This plate carries the heat of a thyristor module into a heat sink. Positions are from its centre, x lengthwise.

- Two ceramic substrates are soldered on top, each with a 28 × 24 mm copper face, centred at x ±15.5. Each passes about 260 W.
- Soldering them on is expected to hollow the underside by about 0.2 mm along the length.
- Two M5 or M6 screws at x ±40 need 6.4 mm holes. Each presses 5 kN on a ring of 10.4 mm outside diameter.
- The underside must press on the sink between the screws.
- Two plastic holders are glued on top at x −38.2, y ±11.8. Each has a slot underneath, 10.2 mm long in x, 2.7 wide and 1.2 deep, and must be located by it.
- The housing leaves an opening of 92.3 × 32.3 mm.
- Mass at most 105 g; 50,000 a year.

Heat and a soldered top face call for copper, and 50,000 a year pays for a die. The plate is stamped from OFHC strip and nickel plated. At 92 × 32 mm it fits the housing's opening with 0.15 mm a side.

It is 3 mm thick and weighs about 77 g; 5 mm would weigh 129 g and break the limit.

Two screws 80 mm apart would leave a flat plate's middle unpressed, so the underside is convex, 0.1 mm lower at the middle than at the screws. The die coins 0.3 mm, because soldering takes back about 0.2.

Each holder is located by two pegs, 2.5 mm in diameter, 1 mm high and 7.5 mm apart. They fit the slot with 0.1 mm of play all round and stay below its roof. They are half-sheared from the plate itself, which leaves a dimple under each but adds no parts. The nearest peg ends 3.7 mm from the substrate's copper, clear of the soldered area.

The model, in OpenSCAD:

```openscad
// Baseplate. Bowed under the tiles, so that the two screws press its middle onto the sink.

$fn = 96;

LENGTH = 94;
WIDTH = 34;
FIXING_X = 40;
FIXING_D = 6.4;
// inside the housing's skirt
BASE_L = 92;
BASE_W = 32;
BASE_T = 3;
BASE_R = 1.5;
BOW = 0.1;
BOW_L = 60;
PEG_D = 2.5;
PEG_H = 1;
PEG_PITCH = 7.5;
BOW_SLOPE = BOW / (FIXING_X - BOW_L / 4);  // of the straight ends
BOW_R = BOW_L / 2 / BOW_SLOPE;
BASE_Z = BASE_T + BOW;  // its top, at the screws
POCKET_X = -38.2;
TOWER_Y = 11.8;
FIXINGS = [[-FIXING_X, 0], [FIXING_X, 0]];
POCKETS = [[POCKET_X, -TOWER_Y], [POCKET_X, TOWER_Y]];
PEGS = [for (p = POCKETS, side = [-1, 1]) [p[0] + side * PEG_PITCH / 2, p[1]]];

BOW_ANGLE = atan(BOW_SLOPE);
BOW_STEPS = 24;  // facets along the bow
// height of the bow's centre
BOW_Z = BASE_Z - BASE_T / 2 - FIXING_X * BOW_SLOPE
    + (BOW_R + BASE_T / 2) / cos(BOW_ANGLE);

// One face of the strip as (x, z) points: an arc with straight, tangent ends.
// dir is 1 from left to right, -1 from right to left.
function bowed_face(r, dir) =
    let (end_z = BOW_Z - r / cos(BOW_ANGLE) + LENGTH / 2 * BOW_SLOPE)
    concat(
        [[-dir * LENGTH / 2, end_z]],
        [for (i = [0 : BOW_STEPS])
            let (a = BOW_ANGLE * (2 * i / BOW_STEPS - 1))
            [dir * r * sin(a), BOW_Z - r * cos(a)]],
        [[dir * LENGTH / 2, end_z]]
    );

module strip() {
    rotate([90, 0, 0])
        linear_extrude(WIDTH, center = true)
            polygon(concat(bowed_face(BOW_R + BASE_T, 1), bowed_face(BOW_R, -1)));
}

module outline() {
    difference() {
        offset(r = BASE_R)
            square([BASE_L - 2 * BASE_R, BASE_W - 2 * BASE_R], center = true);
        for (p = FIXINGS)
            translate(p) circle(d = FIXING_D);
    }
}

module base() {
    difference() {
        union() {
            intersection() {
                strip();
                linear_extrude(2 * BASE_T) outline();
            }
            for (p = PEGS)
                translate([p[0], p[1], BOW + PEG_H])
                    cylinder(d = PEG_D, h = BASE_T);
        }
        for (p = PEGS)
            translate([p[0], p[1], BOW - PEG_H])
                cylinder(d = PEG_D, h = 2 * PEG_H);
    }
}

base();
```
